A microplate washer's needle head, 22 x 132 x 21.5 mm, rides loose in this part on a lift, so that it stays behind when its needles touch a well's floor, and lifts out by hand. From the guide block's face (x), the head's mid-length (y) and its underside (z), the head starts at x -0.5, its needles hang at x -6.4 and -9.5 in rows of up to 99 mm, and its left side has 9 mm hose collars at y -18 and 0 and a 3 mm key pin at y 18, z 4; the block has its side at y 95.5 and M3 threads at y 98 and 113, z 4.5 and 20.5, and the lead nut at x -22 has them at y 133.5 and 153.5, z 18.5. A 3 mm grooved pin at y 143.5, z 4.5, pressed 6 mm into this part and standing out to x 6, trips the lift's home sensor. This part's front end can press a finger with 47 N, amid splashes; 1,000 a year.

The head must slide freely yet keep its needles in place, which asks for a close, straight channel on the same piece as the guide's seat. I mill both from one aluminium bar and anodise it.

The cradle leaves the head 0.08 mm on each side. Its 2.5 mm floor has a slot of 11 x 110 mm for the needles. Most of the wall rises only 13.5 mm, so fingers can grip the head above it. Two jaws rise 22.5 mm and guide it as it moves up, and a 3.2 mm slot in the left one, flared at the top, takes the key pin. The left wall is open for 32 mm, which leaves the hose collars 2.5 mm at each end.

Beside that gap the right wall alone can bear the finger load: 47 x 65 / (2.12 x 16² / 6) = 34 MPa.

A shoulder bears on the guide block's side and levels the rack, which screw holes with play can't do.

CAD program (OpenSCAD, mm):

```openscad
// Head rack. The origin is at the head's mid-length, on the rack's top: 11 mm left of the guide block's face
// and 24.5 mm above the head's underside. NEST_Y, RACK_TOP, FLAG_Z and the LIFT_ places count from the machine's origin.

$fn = 96;
eps = 0.01;

M3_CLEAR = 3.4;
PIN_D = 3;
PITCH = 9;
NEST_Y = 82.5;
NUT_HOLES = [-10, 10];
RACK_W = 22;
RACK_H = 27;
RACK_TOP = 95;
RACK_Y = [-58, 162];
HEAD_X = [-11.5, 10.5];
HEAD_L = 132;
HEAD_PLAY = 0.08;
CRADLE_X = [-13.7, 12.7];
CRADLE_FLOOR = 2.5;
CRADLE_RIM = -11;
CRADLE_BACK = 72;
CRADLE_R = 5;
JAW_Y = [7, 27];
JAW_TOP = -2;
BARB_GAP = [-25, 7];
NEEDLE_SLOT = [3, 11, 110];  // centre x, width, length
NECK_X = [-11, 7];
NECK_Y = 75;
NECK_R = 5.5;
KEY_AT = [2 * PITCH, 4];
KEY_SLOT = 3.2;
LIFT_RAIL_Y = 188;
LIFT_Y = 226;
LIFT_BLOCK_Z = 83;
LIFT_NUT_Z = 89;
FLAG_Z = 75;
LIFT_PATTERN = [16, 15];  // along z, along y
LIFT_BLOCK_W = 20;

LIFT_BLOCK_HOLES = [for (z = [-1, 1], y = [-1, 1])
    [LIFT_RAIL_Y + y * LIFT_PATTERN[1] / 2, LIFT_BLOCK_Z + z * LIFT_PATTERN[0] / 2]];

function xy(p) = [p.x, p.y];
function unit(v) = v / norm(v);

// The points that round corner b, between its neighbours a and c, to radius b.z
function corner(a, b, c) =
    b.z == 0 ? [xy(b)] :
    let (
        u = unit(xy(a) - xy(b)),
        w = unit(xy(c) - xy(b)),
        half = acos(u * w) / 2,
        centre = xy(b) + unit(u + w) * b.z / sin(half),
        start = xy(b) + u * b.z / tan(half) - centre,
        from = atan2(start.y, start.x),
        sweep = sign(cross(-u, w)) * (180 - 2 * half),
        n = ceil($fn * abs(sweep) / 360)
    )
    [for (i = [0:n]) centre + b.z * [cos(from + sweep * i / n), sin(from + sweep * i / n)]];

// A face through [u, v, corner radius]
module outline(points) {
    n = len(points);
    polygon([for (i = [0:n - 1])
        each corner(points[(i + n - 1) % n], points[i], points[(i + 1) % n])]);
}

module prism(points, start, length) {
    translate([0, 0, start]) linear_extrude(length) outline(points);
}

module block(xs, ys, zs) {
    translate([xs[0], ys[0], zs[0]])
        cube([xs[1] - xs[0], ys[1] - ys[0], zs[1] - zs[0]]);
}

// Holes along x, at [y, z]
module holes(d, centres) {
    for (c = centres)
        translate([0, c.x, c.y]) rotate([0, 90, 0]) cylinder(d = d, h = 100, center = true);
}

RACK_HOLES = [for (p = concat(LIFT_BLOCK_HOLES, [for (y = NUT_HOLES) [LIFT_Y + y, LIFT_NUT_Z]]))
    p - [NEST_Y, RACK_TOP]];
FLAG_HOLE = [LIFT_Y - NEST_Y, FLAG_Z - RACK_TOP];
SHOULDER_Y = LIFT_RAIL_Y - LIFT_BLOCK_W / 2 - NEST_Y;  // bears on the guide block's datum side, which levels the rack
RACK_PLAN = [
    [CRADLE_X[0], RACK_Y[0], 1],
    [CRADLE_X[1], RACK_Y[0], 1],
    [CRADLE_X[1], NECK_Y, 0],
    [NECK_X[1], NECK_Y, NECK_R],
    [NECK_X[1], SHOULDER_Y - 3, NECK_R],
    [CRADLE_X[1], SHOULDER_Y - 3, 0],
    [CRADLE_X[1], RACK_Y[1], 0],
    [NECK_X[0], RACK_Y[1], 1],
    [NECK_X[0], NECK_Y + 3, NECK_R],
    [CRADLE_X[0], NECK_Y, 0]
];
RACK_STEPS = [  // from, to; height
    [[RACK_Y[0] - 1, JAW_Y[0]], CRADLE_RIM],
    [[JAW_Y[0] - eps, JAW_Y[1] + eps], JAW_TOP],
    [[JAW_Y[1], HEAD_L / 2], CRADLE_RIM]
];
CRADLE = [
    [HEAD_X[0] - HEAD_PLAY, CRADLE_BACK, CRADLE_R],
    [HEAD_X[0] - HEAD_PLAY, -CRADLE_BACK, 0],
    [HEAD_X[1] + HEAD_PLAY, -CRADLE_BACK, 0],
    [HEAD_X[1] + HEAD_PLAY, CRADLE_BACK, CRADLE_R]
];
NEEDLE_WAY = [for (p = [[-1, -1], [1, -1], [1, 1], [-1, 1]])
    [NEEDLE_SLOT[0] + p.x * NEEDLE_SLOT[1] / 2, p.y * NEEDLE_SLOT[2] / 2, CRADLE_R]];
KEY_FLANK = [
    [KEY_SLOT / 2, CRADLE_FLOOR - RACK_H + KEY_AT[1] - 2, 1.3],
    [KEY_SLOT / 2, JAW_TOP - 1.5, 0],
    [KEY_SLOT / 2 + 3, JAW_TOP + 3.5, 0]
];
KEY_WAY = [for (side = [1, -1], i = [0:2])
    let (p = KEY_FLANK[side > 0 ? i : 2 - i])
    [KEY_AT[0] + side * p.x, p.y, p.z]];

module rack() {
    difference() {
        prism(RACK_PLAN, -RACK_H, RACK_H);
        prism(CRADLE, CRADLE_FLOOR - RACK_H, RACK_H);
        for (step = RACK_STEPS)
            block([CRADLE_X[0] - eps, CRADLE_X[1] + eps], step[0], [step[1], eps]);
        block([CRADLE_X[0] - eps, 0], BARB_GAP, [CRADLE_FLOOR - RACK_H, eps]);
        prism(NEEDLE_WAY, -RACK_H - eps, RACK_H + 2 * eps);
        block([RACK_W / 2, CRADLE_X[1] + eps], [SHOULDER_Y, RACK_Y[1] + eps], [-RACK_H - eps, eps]);
        rotate([90, 0, 90]) prism(KEY_WAY, CRADLE_X[0] - eps, eps - CRADLE_X[0]);
        holes(M3_CLEAR, RACK_HOLES);
        holes(PIN_D, [FLAG_HOLE]);
    }
}

rack();
```
